Last wheel and output shaft of a robot servo. Heights are from the lower bearing's underside.

- Bearings, both 6 x 10 x 2.5: the lower, from 0 to 2.5, has its inner ring fixed to the case; the upper, from 6.85 to 9.35, has its outer ring fixed in the cover.
- Driving pinion: 13 teeth, module 0.4, 25 degrees, shift +0.3, 11.2 mm away, full teeth from 0.3 to 4.3; 3.23 : 1.
- Above the pinion's teeth a wheel passes, underside at 4.3. The cover leaves a 9.0 mm radius.
- Angle sensor: a split spring tab, 1.64 x 2.5, rises on the axis from 1.9 to 4.7.
- Horn: 25-tooth spline, 5.9 mm, ending at 14.7, with an M3 x 6 screw.
- 1.67 N m at stall. 50,000 a year.

The lower bearing's inner ring is fixed, so its outer ring can turn inside the wheel. A 10.005 mm recess takes it as a slip fit, and the wheel needs no height of its own for a bearing. A relief above clears the inner ring.

Forty-two teeth give the ratio and a radius of 8.86 mm. The wheel is 4 mm thick, just under its neighbour: 195 N / (4 x 0.4) = 122 MPa before tooth form. Brass C360 carries this, with an estimated 260 MPa at the root when one tip is loaded, against 310 yield.

Wheel and shaft are turned in one piece and hobbed, so no joint between them has to carry the 1.67 N m. A 5.99 journal runs in the upper bearing, with its shoulder 0.15 below. The spline is broached and runs out into a 5.2 mm neck. There, round the M3 hole, torsion is 1,670 / 24.5 = 68 MPa.

A milled slot 1.6 wide squeezes the sensor's tab, so it has no play.

The part in FreeCAD (millimetres):

```python
"""Output gear."""

import math
import FreeCAD as App
import Part
from FreeCAD import Vector

LEAD_IN = 0.3
MODULE, TEETH, SHIFT, PRESSURE_ANGLE = 0.4, 42, 0.2, 25
THINNED, TOPPED = 0.02, 0.04  # thinned: for backlash; topped: off the diameter, for a land
BEARING_D = 10
BEARING_W = 2.5
BEARING_SEAT_D = BEARING_D + 0.005  # H6, a slip fit, so that no press goes through the balls
RELIEF_D, RELIEF_H = 8.4, 0.2  # clears the inner ring
WHEEL_TOP, TOOTH_CHAMFER = 4, 0.3
SHOULDER_D, SHOULDER_TOP = 6.5, 6.7
UNDERCUT_D, UNDERCUT_W = 5.7, 0.5
JOURNAL_D, JOURNAL_TOP = 5.99, 10.2
NECK_D, NECK_W = 5.2, 0.9
SPLINE_TEETH, SPLINE_D, SPLINE_ROOT_D, SPLINE_TOP, SPLINE_CHAMFER = 25, 5.9, 5.4, 14.7, 0.35  # 25T servo spline
SPLINE_LAND = 0.12
THREAD_D, THREAD_PITCH, THREAD_L, TAP_DRILL_L, COUNTERSINK_D = 3, 0.5, 5.8, 7.2, 3.5  # M3
SLOT_W, SLOT_L, SLOT_H = 1.6, 3.2, 2.4  # takes the potentiometer's tab, either way round


def polar(radius, degrees, z=0):
    return Vector(radius * math.cos(math.radians(degrees)), radius * math.sin(math.radians(degrees)), z)


def tooth_gaps(wheel_d):
    """All gaps of an involute gear that has a tooth on +X."""
    alpha = math.radians(PRESSURE_ANGLE)
    pitch_r = MODULE * TEETH / 2
    base_r, root_r = pitch_r * math.cos(alpha), pitch_r - (1.25 - SHIFT) * MODULE
    end_r = wheel_d / 2 + 0.05
    middle = 180 / TEETH

    def flank(radius, side):
        roll = math.acos(base_r / radius)
        tooth = (math.pi / 2 + 2 * SHIFT * math.tan(alpha) - THINNED / MODULE) / TEETH
        tooth += math.tan(alpha) - alpha - math.tan(roll) + roll
        return polar(radius, middle + side * (middle - math.degrees(tooth)))

    def flank_edge(side):
        curve = Part.BSplineCurve()
        curve.interpolate([flank(root_r + (end_r - root_r) * k / 4, side) for k in range(5)])
        return curve.toShape()

    outside = polar(end_r + MODULE, middle)
    outline = Part.Wire([
        flank_edge(1),
        Part.makeLine(flank(end_r, 1), outside),
        Part.makeLine(outside, flank(end_r, -1)),
        flank_edge(-1),
        Part.makeLine(flank(root_r, -1), flank(root_r, 1)),
    ])
    gap = Part.Face(outline).extrude(Vector(0, 0, WHEEL_TOP))
    return [gap.rotated(Vector(0, 0, 0), Vector(0, 0, 1), k * 360 / TEETH) for k in range(TEETH)]


def spline_corners(z, play=0.0):
    """The 25T serration, with a flute on +X."""
    tip_r, root_r, pitch = SPLINE_D / 2 + play, SPLINE_ROOT_D / 2 + play, 360 / SPLINE_TEETH
    tip, root = (math.degrees(SPLINE_LAND / 2 / radius) for radius in (tip_r, root_r))
    tooth = [(root_r, -root), (root_r, root), (tip_r, pitch / 2 - tip), (tip_r, pitch / 2 + tip)]
    return [polar(radius, k * pitch + angle, z) for k in range(SPLINE_TEETH) for radius, angle in tooth]


def face(points):
    return Part.Face(Part.makePolygon(points + points[:1]))


def section(points):
    """Half the section of a turned piece, from (diameter, height) points."""
    return face([Vector(d / 2, 0, z) for d, z in points])


wheel_d = MODULE * (TEETH + 2 + 2 * SHIFT) - TOPPED
spline_z, slot_z = JOURNAL_TOP + NECK_W, BEARING_W + RELIEF_H
gear = section([
    (0, slot_z), (RELIEF_D, slot_z), (RELIEF_D, BEARING_W), (BEARING_SEAT_D, BEARING_W),
    (BEARING_SEAT_D, LEAD_IN), (BEARING_SEAT_D + 2 * LEAD_IN, 0), (wheel_d, 0),
    (wheel_d, WHEEL_TOP - TOOTH_CHAMFER), (wheel_d - 4 * TOOTH_CHAMFER, WHEEL_TOP), (SHOULDER_D, WHEEL_TOP),
    (SHOULDER_D, SHOULDER_TOP), (UNDERCUT_D, SHOULDER_TOP), (UNDERCUT_D, SHOULDER_TOP + UNDERCUT_W),
    (JOURNAL_D, SHOULDER_TOP + UNDERCUT_W), (JOURNAL_D, JOURNAL_TOP - LEAD_IN), (JOURNAL_D - 2 * LEAD_IN, JOURNAL_TOP),
    (NECK_D, JOURNAL_TOP), (NECK_D, spline_z),
    (SPLINE_D, spline_z), (SPLINE_D, SPLINE_TOP - SPLINE_CHAMFER), (SPLINE_D - 2 * SPLINE_CHAMFER, SPLINE_TOP), (0, SPLINE_TOP),
]).revolve(Vector(0, 0, 0), Vector(0, 0, 1), 360)
gear = gear.rotated(Vector(0, 0, 0), Vector(0, 0, 1), 180 / TEETH)  # the seam falls in a gap, not on a tooth
gear = gear.cut(tooth_gaps(wheel_d))

spline_l = SPLINE_TOP - spline_z
serration = face(spline_corners(spline_z, 0.002)).extrude(Vector(0, 0, spline_l))
gear = gear.cut(Part.makeCylinder(SPLINE_D, spline_l, Vector(0, 0, spline_z)).cut(serration))

top, down = Vector(0, 0, SPLINE_TOP), Vector(0, 0, -1)
gear = gear.cut(Part.makeCylinder(THREAD_D / 2, THREAD_L, top, down))
gear = gear.cut(Part.makeCone(COUNTERSINK_D / 2, 0, COUNTERSINK_D / 2, top, down))
gear = gear.cut(Part.makeCylinder((THREAD_D - THREAD_PITCH) / 2, TAP_DRILL_L, top, down))

x, y = (SLOT_L - SLOT_W) / 2, SLOT_W / 2
slot = Part.Wire([
    Part.makeLine(Vector(-x, -y, slot_z), Vector(x, -y, slot_z)),
    Part.Arc(Vector(x, -y, slot_z), Vector(SLOT_L / 2, 0, slot_z), Vector(x, y, slot_z)).toShape(),
    Part.makeLine(Vector(x, y, slot_z), Vector(-x, y, slot_z)),
    Part.Arc(Vector(-x, y, slot_z), Vector(-SLOT_L / 2, 0, slot_z), Vector(-x, -y, slot_z)).toShape(),
])
gear = gear.cut(Part.Face(slot).extrude(Vector(0, 0, SLOT_H)))
slot_mouth = [e for e in gear.Edges if abs(e.CenterOfMass.z - slot_z) < 0.01 and e.BoundBox.XMax < SLOT_L]
gear = gear.makeChamfer(LEAD_IN, slot_mouth)

result = gear
Part.show(result)
```
